A service socket behind a robot's front panel needs a cover against dust that a technician can pull off by hand and push back, 1,000 a year. The panel is 3 mm thick and bowed outward to a 615 mm radius; round the socket it has an opening of 84 x 14 mm with corners of 5 mm radius, inside a recess of 92 x 22 mm with corners of 9 mm radius that is 1.5 mm deep, and the socket's mouth lies 5.5 mm behind the panel's outer face.

No tool and no loose screws, so the cover is a soft plug that snaps in. Moulded in TPE, it can be squeezed through the opening and also springs out of the mould past its own bead. For that the mould must first draw the core out of the plug's hollow back, so that the wall has room to bend inward.

Its face is 1.5 thick and follows the panel's bow, so it lies flush in the recess with 0.6 of gap all round. Behind it a hollow collar, 1.5 thick, fills the 84 x 14 opening and keeps the dust out. It ends 4.6 behind the face, just short of the socket.

Along the top and bottom of the collar runs a bead 0.6 high with sloping flanks. It catches behind the panel and lets go at a firm pull. A notch 14 wide in the lower edge takes a fingernail. Nothing ties the flap to the robot, so it can be mislaid.

The model, in CadQuery:

```python
"""Flap. Soft plug over the service socket.

The origin is the robot's, on the floor, with the front at -y. The outer face of the front panel, here called the fascia, lies at y = -461, and the flap's middle at z = 75.
"""

import cadquery as cq

SIDES = (1, -1)  # left, right
SILL = 58  # top of the chassis edge and of the bumpers
WALL = 3
BROW_Z = 143
FASCIA_R = 615
FASCIA_Y = 461
FLAP, FLAP_Z, FLAP_LAP, FLAP_T = (92, 22), 75, 4, 1.5
FLAP_BEAD, FLAP_NOTCH = (0.6, 1.5), (14, 2.5)  # high and long; wide and high, in the lower edge


def oblong(size, y, depth, radius=3, inset=0, z=FLAP_Z):
    """A block with round corners, from y towards the front, drawn smaller by inset."""
    return (
        cq.Workplane("XZ", origin=(0, y, z))
        .rect(size[0] - 2 * inset, size[1] - 2 * inset)
        .extrude(depth)
        .edges("|Y")
        .fillet(radius - inset)
    )


def fascia_face(inset=0):
    """All that lies behind the fascia's bowed face."""
    return (
        cq.Workplane("XY", origin=(0, FASCIA_R - FASCIA_Y, SILL - 10))
        .circle(FASCIA_R - inset)
        .extrude(BROW_Z)
    )


def flap_recess(play=0):
    return oblong(FLAP, -445, 30, FLAP[1] / 2 - 2, play).cut(fascia_face(FLAP_T))


def collar(inset):
    return oblong(FLAP, -451, 12, FLAP[1] / 2 - 2, inset)


body = (
    collar(FLAP_LAP)
    .cut(fascia_face(WALL + FLAP_BEAD[1] + 0.1))
    .cut(collar(FLAP_LAP + 1.5))
)

r, (high, long), edge = FASCIA_R - WALL, FLAP_BEAD, FLAP[1] / 2 - FLAP_LAP
bead_span = cq.Workplane("XY", origin=(0, -2 * FASCIA_Y, 0)).box(
    FLAP[0] - FLAP[1], 2 * FASCIA_Y, SILL + FLAP[1] * 2, centered=(True, False, False)
)
for way in SIDES:  # a bead with sloping flanks, which snaps in behind the fascia
    bead = (
        cq.Workplane("XZ", origin=(0, FASCIA_R - FASCIA_Y, FLAP_Z))
        .polyline([(r - x, way * (edge + z)) for x, z in ((0, -1), (0, 0), (high, high), (long, 0), (long, -1))])
        .close()
        .revolve(360, (0, 0, 0), (0, 1, 0))
        .intersect(bead_span)
    )
    body = body.union(bead)

body = body.union(flap_recess(0.6)).intersect(fascia_face())
body = body.cut(
    oblong((FLAP_NOTCH[0], 2 * FLAP_NOTCH[1]), -451, 12, 2, z=FLAP_Z - FLAP[1] / 2 + 0.6)
)  # for a fingernail

result = body
```
